- When a transfer is over, the user squashes this sleeve with a hand tool that also cuts through it. Each half must keep its end of the tube shut.
- Tube inside it (datum: its axis): soft, 6.4 mm outside, 3.2 mm bore.
- Tool: takes sleeves of nominally 7 mm outside, with a wall of 0.13 to 0.81 mm.
- It is slid along the tube during assembly, then must stay where it is put, without closing the bore.
- No contact with the liquid. Gamma sterilised, wiped with ethanol, stored at -40 to +70 °C.
- Nothing limits its length but the tube's need to bend freely beside it.
- 20,000 a year.

The sleeve has to yield flat and stay flat, so it needs a ductile metal that doesn't rust: annealed 304 stainless tube. It is sawn to length, and the ends are tumbled smooth so that they don't cut the soft tube.

It starts as tube wide enough to slide on and is then swaged lightly in place. As swaged it is 7.1 mm outside, to suit the tool, with a 6.25 mm bore. That is 0.15 mm less than the tube's outside, enough to hold it without pinching the 3.2 mm bore.

The wall is (7.1 - 6.25) / 2 = 0.43 mm, near the middle of the tool's range.

At 19 mm long, a cut in the middle leaves about 9.5 mm on each end. The hold of each flattened half at pressure has to be tested with the customer's tool.

The model, in CadQuery:

```python
"""Crimp sleeve."""

import cadquery as cq

SLEEVE_D, SLEEVE_BORE, SLEEVE_L = 7.1, 6.25, 19  # as lightly swaged onto the tube
outer = SLEEVE_D
bore = SLEEVE_BORE
height = SLEEVE_L

result = (
    cq.Workplane("XY")
    .circle(outer / 2)
    .circle(bore / 2)
    .extrude(height)
)
```
